Fingers must be kept out of a belt drive at the end of a positioning table, and the belt must be easy to reach for tensioning.

The belt runs in an open-backed tray. Measure x outward from the tray's front face, heights from the screw's axis.

- Tray: 152.8 long, 37.8 high, 18 deep, corners 5 mm; M4 threads in its two ends at x 6, one at height +9 (motor end), one at height 0.
- Turning parts and screw heads stand out of the tray, up to x 22.7.
- At the screw's pulley the tray is open above and below, 37 mm wide, from x 3 to its back. The pulley's flanges reach 17.5 mm from the axis there.
- The machine's plate lies 22 mm below the axis and a payload may pass 25.5 mm above it.
- A knock from a hand or a tool must not push the wall onto the belt.
- Nothing may stand out at the sides to catch a sleeve.
- Make 500 a year.

A cap over the whole tray covers the belt and comes off with two screws. I mill it from 6061-T6 flat bar, outline and pocket in one set-up. A moulded cap would be cheaper each, but 500 a year is little to spread a mould over.

The pocket is 153 x 38 mm, 0.1 mm clear of the tray all round, so the tray itself locates the cap and backs up most of its walls. Where the tray is open at the pulley, the long walls bridge 37 mm on their own, 1.5 mm from the flanges. A knock of 200 N on a 20 mm wide strip of such a wall, resting freely at both ends, bends it 0.12 mm, so it stays clear. The pocket's 5 mm corners match the tray's and let a 10 mm cutter reach the full 28.5 mm depth. That depth leaves 5.8 mm between the shaft's end and the back, which is 1.5 mm thick.

The long walls are 2.5 mm, which makes the cap 43 mm high and keeps it 0.5 mm off the machine's plate. The end walls are 3 mm, enough to sink a countersunk M4 head flush. The pocket's mouth is chamfered 0.3 mm so that it starts easily over the tray.

The part in FreeCAD (millimetres):

```python
"""Belt guard. A cap that slips over the tray until its rim is level with the tray's front face; the origin is on the screw's axis, in the plane of that face, and the motor end is toward -Y."""

import FreeCAD as App
import Part
from FreeCAD import Vector

CLEARANCE = {3: 3.4, 4: 4.5}
SUNK_HEAD = {4: (8.96, 2.48, 2.5)}  # ISO 10642
RING_EDGE = 0.3
GUARD_FAR, GUARD_NEAR, GUARD_H, GUARD_DEPTH, GUARD_R = 30, -129, 43, 30, 3
GUARD_L, GUARD_Y = GUARD_FAR - GUARD_NEAR, (GUARD_FAR + GUARD_NEAR) / 2
GUARD_END_WALL, GUARD_WALL, GUARD_BACK, GUARD_INNER_R = 3, 2.5, 1.5, 5
GUARD_SCREW_X = 6
GUARD_SCREWS = [(-1, 9), (1, 0)]  # side, height


def rounded_block(length, height, depth, r):
    """A block from x = 0, centred on the guard, with its edges along X rounded."""
    block = Part.makeBox(depth, length, height, Vector(0, GUARD_Y - length / 2, -height / 2))
    return block.makeFillet(r, [e for e in block.Edges if e.BoundBox.XLength > depth / 2])


def bore(point, way, d, depth, lead_in=0):
    """A hole's tool that starts at the point and goes that way."""
    tool = Part.makeCylinder(d / 2, depth, point, way)
    if lead_in:
        tool = tool.fuse(Part.makeCone(d / 2 + lead_in, d / 2, lead_in, point, way))
    return tool


inside_l, inside_h = GUARD_L - 2 * GUARD_END_WALL, GUARD_H - 2 * GUARD_WALL
head_d = SUNK_HEAD[4][0]

guard = rounded_block(GUARD_L, GUARD_H, GUARD_DEPTH, GUARD_R)
guard = guard.cut(rounded_block(inside_l, inside_h, GUARD_DEPTH - GUARD_BACK, GUARD_INNER_R))

mouth = [
    e for e in guard.Edges
    if e.BoundBox.XMax < 0.01
    and abs(e.CenterOfMass.y - GUARD_Y) < inside_l / 2 + 0.01
    and abs(e.CenterOfMass.z) < inside_h / 2 + 0.01
]
guard = guard.makeChamfer(RING_EDGE, mouth)

for side, z in GUARD_SCREWS:
    point = Vector(GUARD_SCREW_X, GUARD_Y + side * GUARD_L / 2, z)
    guard = guard.cut(bore(point, Vector(0, -side, 0), CLEARANCE[4], GUARD_END_WALL, (head_d - CLEARANCE[4]) / 2))

result = guard
Part.show(result)
```
